- Four thin wires leave a robot's last joint on its axis and twist by a full turn either way. This part holds them, so that the twist doesn't reach their plug on the board below.
- Two threaded M3 posts stand 43 mm apart, the axis midway between them. Datum: their upper ends.
- The wires are gripped by a bought split grommet: groove 6 mm across and 1 mm wide, on the axis.
- The wires must go in sideways, with their plug already on.
- The joint's flange lies 3.5 mm above the datum. Screw heads are 1.65 mm high.
- Room round the axis: 54 mm across.
- Forces are a few newtons.
- 1,500 a year.

This is a light, flat job: a strip from post to post with a hole in the middle. The grommet's groove asks for sheet 1 mm thick. With the screw heads that makes 2.65 mm, which passes under the joint's flange with 0.85 mm to spare.

The strip is 7 mm wide with round ends, 50 mm long in all, so it leaves 2 mm at each end of the room. Round the grommet it widens to a 14 mm disc, because a 6 mm hole would leave almost nothing of a 7 mm strip.

A slot 4.5 mm wide opens the hole to one side. The wires slip in through it, and then the grommet is put in. Its 6 mm groove can't slide out through the narrower slot.

5052 sheet is cut by laser without a bend, then tumbled so that no edge chafes the wires.

The part in OpenSCAD (millimetres):

```openscad
// Tool bridge. Holds the wires where they leave the last axle, so that their twist stays off the tool board's plug.

$fn = 96;

POST_HOLE = 3.2;
GUARD_T = 1;
GUARD_ARM = 7;
GROMMET_HOLE = 6;
wire_slot = 4.5;
TOOL_BOARD_BOLT_R = 21.5;

module at_tool_board_bolts() {
    for (a = [90, 270])
        rotate(a) translate([TOOL_BOARD_BOLT_R, 0]) children();
}

module bridge() {
    linear_extrude(GUARD_T)
        difference() {
            union() {
                hull() at_tool_board_bolts() circle(d = GUARD_ARM);
                circle(GUARD_ARM);
            }
            at_tool_board_bolts() circle(d = POST_HOLE);
            circle(d = GROMMET_HOLE);
            translate([0, -wire_slot / 2]) square([2 * GUARD_ARM, wire_slot]);
        }
}

bridge();
```
